- Carries the foot plate of a leg exerciser between two ankle brackets, and lets the foot tilt and turn. Datum: the middle of the ankle axis; "behind" is away from the knee.
- Ankle brackets: flat discs whose inner faces stand at ±112 mm, each with a 9.8 mm journal 3.2 mm long on the axis.
- An M6 locking stud comes through each disc 20 mm behind the axis and needs a thread here.
- Foot plate: its 8 mm spacer bears on a face 63 mm behind the axis. It turns ±30° about an M6 stud 23 mm below the axis; a second M6 stud, 37 mm above the first, locks it.
- The foot tilts ±20°, and the ankle axis can be set 281 to 491 mm from the knee. On each side a 16 mm tube of the calf frame passes below: its middle line runs straight from 127 mm out and 31 mm below the ankle axis, 303 mm from the knee, to 62 mm out and 118 mm below, 422 mm from the knee.
- With the calf tilted 49°, the leg pushes backward with up to 150 N.
- Bare feet and cleaners touch it.
- 1,500 a year.

Two side faces and a back face in one piece suggest a U of sheet. I laser-cut it from 3 mm 5052, which bends well and anodises, and bend it with a generous 23 mm inside radius. It is 224 mm wide outside, to fit between the discs, and 64 mm high.

The 150 N push bends the back. Taken as a beam of 221 mm on simple supports, it sees 8.3 N m in the middle. There the pivot hole and the slot leave 51.4 mm of height, a section modulus of 77 mm³, so the stress is 108 MPa, well under the yield of H32 sheet.

A 6.2 mm hole takes the pivot stud, and an arc slot of 37 mm radius, 6.4 mm wide, gives the locking stud its ±30°. An M6 thread in 3 mm aluminium would have only three turns for a knob in daily use, so the sides have 8.7 mm seats for steel clinch nuts. The arms' free ends are rounded.

At full height the stirrup would hit the frame's tubes at short shins: with the ankle about 295 mm from the knee and the toes tilted 20° away from it, the lower edges would run some 4 mm into them. So both lower edges are cut 12 mm higher, from 15 mm behind the axis round the bends to 80 mm from the middle, where the back is flat again. That leaves a gap of about 2 mm; a cut of 10 mm would leave about 1 mm, too little for the tolerances of two bent parts. The back keeps 52 mm of height at the bends, still more than in its middle. The cuts' corners are rounded, for bare feet.

The part in CadQuery (millimetres):

```python
"""Stirrup. About the ankle's axis, y toward the knee."""

import math
import cadquery as cq

side = 127
foot_swing = 30
ankle_slot_r = 20
stirrup_x, stirrup_back, stirrup_h, stirrup_t, stirrup_r = 112, 66, 64, 3, 23
foot_pivot_z = -23
foot_slot_r = 37
clinch_d = 8.7  # seat of an M6 self-clinching nut
relief_h, relief_x, relief_y, relief_r = 12, 80, 15, 5  # the lower edges rise round the bends, to clear the calf frame's tubes


def polar(radius, angle):
    return radius * math.cos(math.radians(angle)), radius * math.sin(math.radians(angle))


def arc_slot(plane, radius, middle, swing, width):
    """The outline of a slot bent round the plane's origin."""
    inner, outer = radius - width / 2, radius + width / 2
    start, end = middle + swing, middle - swing
    return (
        plane.moveTo(*polar(outer, start))
        .threePointArc(polar(outer, middle), polar(outer, end))
        .tangentArcPoint(polar(inner, end), relative=False)
        .threePointArc(polar(inner, middle), polar(inner, start))
        .tangentArcPoint(polar(outer, start), relative=False)
        .close()
    )


outer_r = stirrup_r + stirrup_t
inner_x, inner_back = stirrup_x - stirrup_t, stirrup_back - stirrup_t

stirrup = (
    cq.Workplane("XY", origin=(0, 0, -stirrup_h / 2))
    .moveTo(-stirrup_x, stirrup_h / 2)
    .lineTo(-stirrup_x, outer_r - stirrup_back)
    .tangentArcPoint((outer_r, -outer_r))
    .lineTo(stirrup_x - outer_r, -stirrup_back)
    .tangentArcPoint((outer_r, outer_r))
    .lineTo(stirrup_x, stirrup_h / 2)
    .lineTo(inner_x, stirrup_h / 2)
    .lineTo(inner_x, stirrup_r - inner_back)
    .tangentArcPoint((-stirrup_r, -stirrup_r))
    .lineTo(stirrup_r - inner_x, -inner_back)
    .tangentArcPoint((-stirrup_r, stirrup_r))
    .lineTo(-inner_x, stirrup_h / 2)
    .close()
    .extrude(stirrup_h)
    .edges("|X and >Y")
    .fillet(stirrup_h / 2 - 1)
)

relief = (
    cq.Workplane("XY", origin=(0, -stirrup_back, -stirrup_h / 2))
    .pushPoints([(stirrup_x, 0), (-stirrup_x, 0)])
    .box(2 * (stirrup_x - relief_x), 2 * (stirrup_back - relief_y), 2 * relief_h)
)
stirrup = (
    stirrup.cut(relief)
    .edges()
    .filter(lambda e: abs(e.Length() - stirrup_t) < 1e-6 and e.Center().y < 0)
    .fillet(relief_r)  # the relief's corners
)

ankle = cq.Workplane("YZ", origin=(-side, 0, 0))
stirrup = stirrup.cut(ankle.circle(10 / 2).extrude(2 * side))
stirrup = stirrup.cut(ankle.moveTo(-ankle_slot_r, 0).circle(clinch_d / 2).extrude(2 * side))

foot = cq.Workplane("XZ", origin=(0, -stirrup_back, foot_pivot_z))
stirrup = stirrup.cut(foot.circle(6.2 / 2).extrude(-stirrup_t))
stirrup = stirrup.cut(arc_slot(foot, foot_slot_r, 90, foot_swing, 6.4).extrude(-stirrup_t))

result = stirrup
```
